Between the bellows of an air spring and the 8.7 litre reservoir in the leg below, this part restricts the air that each bounce pumps through, and so damps the table. It closes a hollow stud that has an M48 x 2 thread, 11 mm deep from its lower end, with a 46 mm bore above, and it may not project from the stud. The spring has an effective area of 10,568 mm² and carries 202 kg at about 42 N/mm; small bounces should meet about a tenth of critical damping, 0.1 x 2 x √(42,000 x 202) = 580 N·s/m. Filling can put up to 6 bar across it, about 1 kN, the air is dry and filtered to 5 microns, and 1,200 are needed a year.

The damping comes from one hole, 1 mm across and 7 mm long. For slow flow its resistance is 128 x 0.000018 x 0.007 / (π x 0.001⁴) = 5.1 million Pa·s/m³. Times the spring's area squared, that gives about 570 N·s/m, an estimate still to be tested. Resistance falls with the fourth power of the diameter, so a 1.2 mm hole would give less than half. A large bounce chokes the hole, which I accept.

The disc is turned from brass, which drills cleanly at this size and does not rust in the air path. Its 7 mm thickness is the length of the hole. Strength needs less: 1.24 x 0.6 x 23² / 7² = 8 MPa at full pressure.

The M48 x 2 rim screws in flush with the stud, with thread locker to fill the leak path round it. Two 4.2 mm holes, 30 mm apart, take a pin spanner. They are blind, since air through them would bypass the jet.

The model, in FreeCAD:

```python
"""Orifice, drawn upside down: z = 0 is the face with the spanner holes, which sits flush with the stud's lower end."""

from math import radians, tan
import FreeCAD as App
import Part
from FreeCAD import Vector

JET_THREAD, JET_T, JET_D, JET_PINS, JET_PIN_D, JET_PIN_H = 48, 7, 1, 30, 4.2, 4


def rod(d, low, high):
    return Part.makeCylinder(d / 2, high - low, Vector(0, 0, low))


def drilled(d, depth):
    """A blind hole down from the origin, ending in the drill's point."""
    point = d / 2 / tan(radians(59))
    tip = Part.makeCone(0, d / 2, point, Vector(0, 0, -depth - point))
    return rod(d, -depth, 0).fuse(tip)


jet = rod(JET_THREAD, -JET_T, 0)
jet = jet.makeChamfer(1, [e for e in jet.Edges if abs(e.CenterOfMass.z) < 0.01])
jet = jet.cut(rod(JET_D, -JET_T, 0))
for x in (-JET_PINS / 2, JET_PINS / 2):
    jet = jet.cut(drilled(JET_PIN_D, JET_PIN_H).translated(Vector(x, 0, 0)))

result = jet
Part.show(result)
```
